- Carries the throw of a spring-driven lever at one end to three pairs of contact forks inside a sealed switch tank. It swings 36°.
- Distances from the lever's outer face: middles of the three bearings at 24.5, 236.5 and 491.5 mm; middles of the fork pairs at 106.5, 366.5 and 626.5 mm. The last pair ends at 675 mm.
- Fork hubs and journal sleeves (40 mm outside) are slid on from the free end. All forks must stand at the same angle; they grip the contacts 100 mm from the axis.
- With everything fitted, the bare lengths are lowered through slots 29.5 mm wide into the bearings.
- The spring pulls with up to 1,770 N, 54 mm beyond the middle of the first bearing, and turns the shaft with 60 N m.
- At the end of each throw a damper stops the lever's pin, 200 mm from the axis, within 14 mm and takes up to 40 J. About half of the moving inertia is that of contacts and forks.
- The spring's coils pass 4.5 mm beyond the lever's outer face.
- Beyond their open position the contacts have 3.5 mm of room.
- Surroundings: SF6 with arc products, no service for life.
- 500 a year.

Three forks have to share one angle, so the shaft is a plain drawn hexagon bar, 25 mm across flats. Hubs and sleeves with hexagon holes take the torque anywhere along it, without keyways. The bar is only sawn to 685 mm and chamfered.

Across corners it measures 28.9 mm, which still passes the 29.5 mm slots.

The spring bends the shaft beside the first bearing: 1,770 N x 54 mm = 96 N m on 0.104 x 25³ = 1,625 mm³ gives 59 MPa. The stop is the main load: 40 J in 14 mm is 2,860 N on average, or 570 N m at 200 mm, and about half of that, 285 N m, passes through the shaft. On 0.188 x 25³ = 2,940 mm³ it gives 97 MPa in shear, and with the bending √(59² + 3 x 97²) = 178 MPa. Annealed 304 may yield at 190 MPa, which leaves too little for the damper's peak, so the bar must be ordered cold-drawn with a proof stress of at least 350 MPa. If the farthest fork took all 60 N m, a round 25 mm bar would twist about 0.7°, or 1.3 mm at the contact; the hexagon is slightly stiffer.

The stop twists it more. Each pair of forks then takes a third of the 285 N m: (285 x 0.10 + 190 x 0.26 + 95 x 0.26) N m² on 77,000 MPa x 0.115 x 25⁴ mm⁴ = 3,460 N m² gives 0.030 rad or 1.7° at the farthest, and its contact runs about 3 mm too far. That nearly fills the 3.5 mm beyond the open position, and the damper's peak may take the rest. The overrun must be measured on the first switch; if the contact strikes, it needs more room.

At the lever the shaft stands 3 mm proud for a fillet weld, inside the 4.5 mm left by the spring. The weld softens the drawn bar, so it must be laid in short runs that cool in between. The soft end then stays inside the lever, clear of the bearing, and the lever's hexagon hole takes over the torque should it give. At the other end it passes the last fork by 7 mm. Stainless steel needs no coating, which the weld would burn.

The model, in FreeCAD:

```python
"""Main shaft. z runs from its end at the lever, 3 mm outside the lever's outer face, to the free end."""

import math

import FreeCAD as App
import Part
from FreeCAD import Vector

HEX_AF = 25
MAIN_SHAFT_L = 685


def hexagon_blank(af, height):
    """The corners of the turned outline that takes a hexagon's corners off."""
    r, c = af / 2, af / 16
    return (0, 0), (0.98 * r, 0), (1.17 * r, c), (1.17 * r, height - c), (0.98 * r, height), (0, height)


def hexagon(af, height):
    """A hexagon prism with turned-off corners."""
    radius = af / math.sqrt(3)
    corners = [Vector(radius * math.cos(math.radians(a)), radius * math.sin(math.radians(a)), 0)
               for a in range(0, 360, 60)]
    prism = Part.Face(Part.makePolygon(corners + corners[:1])).extrude(Vector(0, 0, height))

    section = [Vector(r, 0, z) for r, z in hexagon_blank(af, height)]
    blank = Part.Face(Part.makePolygon(section + section[:1])).revolve(Vector(0, 0, 0), Vector(0, 0, 1), 360)
    return prism.common(blank).removeSplitter()


result = hexagon(HEX_AF, MAIN_SHAFT_L).rotated(Vector(0, 0, 0), Vector(0, 0, 1), 30)
Part.show(result)
```
